- Receives one pin of a data or interlock circuit in the plug-in connector between stacked units of a home battery. It carries 20 mA at most, at about 5 V.
- Heights count from the back face of its plastic housing toward the mouth. The housing has a press bore 5.6 mm across and 6 mm deep, then a bore that narrows from 5.2 to 4.7 mm and ends under a lip at 37 mm.
- A 2 mm pin enters through the lip and stops at 28.5 mm. At least 2 mm must stay free beyond it.
- A separate sprung contact band, 8.5 mm long, needs a 3.2 mm bore and has its top at 36.8 mm.
- A 0.35 mm² wire is soldered on behind. A lock then closes 0.1 mm behind the back face, with a slit 2.7 mm wide for wire and joint.
- The pin pushes with about 2 N, an estimate.
- -10 to 50 °C; 1,200,000 a year.

The socket has to hold a loose band, stop clear of the pin and take a thin wire. At 1.2 million a year I cold form it from 4.2 mm brass wire. The front tube keeps the wire's diameter, so only the collar is upset.

- **Plating:** 0.4 µm of gold, because 20 mA at 5 V won't reliably break through tarnish. It goes over 2 µm of nickel, which keeps the brass's zinc from creeping through the gold.
- **Band bore:** 3.2 mm across and 8.7 mm deep, ending on a step. The step stops the band when the pin pushes on it. The tube's wall here is 0.5 mm.
- **Pin's end:** a 2.4 mm bore runs on past the step to 26.3 mm, so a pin that stops at 28.5 mm has 2.2 mm left.
- **Collar:** 5.63 mm in a 5.6 mm bore, a light press fit, tapered at its front edge to start straight. The lock behind it takes the pin's push.
- **Solder cup:** 1.2 mm bore, 3.5 mm deep, in a 2.4 mm barrel that passes the lock's slit.

The part in build123d (millimetres):

```python
"""Signal socket. Its mouth is up, and the back face of its housing lies at z = -11."""

from build123d import *

MOULD_WALL = 2.5
WALL = 3.5
SPONGE_SET = 2
FLANGE_T = 3
TOWER_H = 28
SEAT_L = 6
SEAT_TIGHT = 0.03
SIGNAL = dict(pin=2, collar=4, boss=7.4, barrel=2.4, wire=1.2, cup=3.5, tail=7,  # for 0.35 mm2
              bore=3.2, deep=10.5, tube=4.2, seat=5.6, tower=9, lip=2,
              strip=0.15, fingers=6, finger=0.7, ring=1.5, slope=3.5, press=0.15)
SOCKET_Z = -WALL - FLANGE_T - SPONGE_SET - MOULD_WALL
ORIGIN = [(0, 0)]


def outline(points):
    """A polygon; a third number rounds that corner."""
    with BuildSketch() as sketch:
        Polygon(*[p[:2] for p in points], align=None)
        for x, y, r in (p for p in points if len(p) == 3):
            fillet(sketch.vertices().sort_by_distance((x, y, 0))[0], r)
    return sketch.sketch


def turned(sketch, at=ORIGIN, mode=Mode.ADD):
    """Revolves a half section (radius, height) about an upright axis at each place."""
    solid = revolve(Plane.XZ * sketch, Axis.Z, mode=Mode.PRIVATE)
    with Locations(*at):
        add(solid, mode=mode)


def socket_top(size):
    return TOWER_H - size["lip"] - 0.2


def contact_tail(size, collar, root, way):
    """Half section of a solder cup and of the collar that is pressed into the moulding; the cup points the way."""
    barrel, wire, seat = size["barrel"] / 2, size["wire"] / 2, (collar + SEAT_TIGHT) / 2
    end, floor = size["tail"], size["tail"] - size["cup"]
    section = [(0, floor), (wire, floor), (wire, end), (barrel, end), (barrel, 0), (seat, 0), (seat, 0.4 - SEAT_L), (seat - 0.1, -SEAT_L)]
    return [(r, root + way * z) for r, z in section]


def socket_section(size):
    """The band stands on a step in the bore; a narrower bore past the step leaves spare room for the pin's tip."""
    tube, bore, pilot = size["tube"] / 2, size["bore"] / 2, size["pin"] / 2 + 0.2
    top = socket_top(size)
    step, floor = top - size["ring"] - 2 * size["slope"] - 0.2, top - size["deep"]
    return [*contact_tail(size, size["seat"], SOCKET_Z, -1), (tube, SOCKET_Z + SEAT_L), (tube, top),
            (bore, top), (bore, step), (pilot, step), (pilot, floor), (0, floor)]


section = socket_section(SIGNAL)

with BuildPart() as piece:
    turned(outline(section))

result = piece.part
```
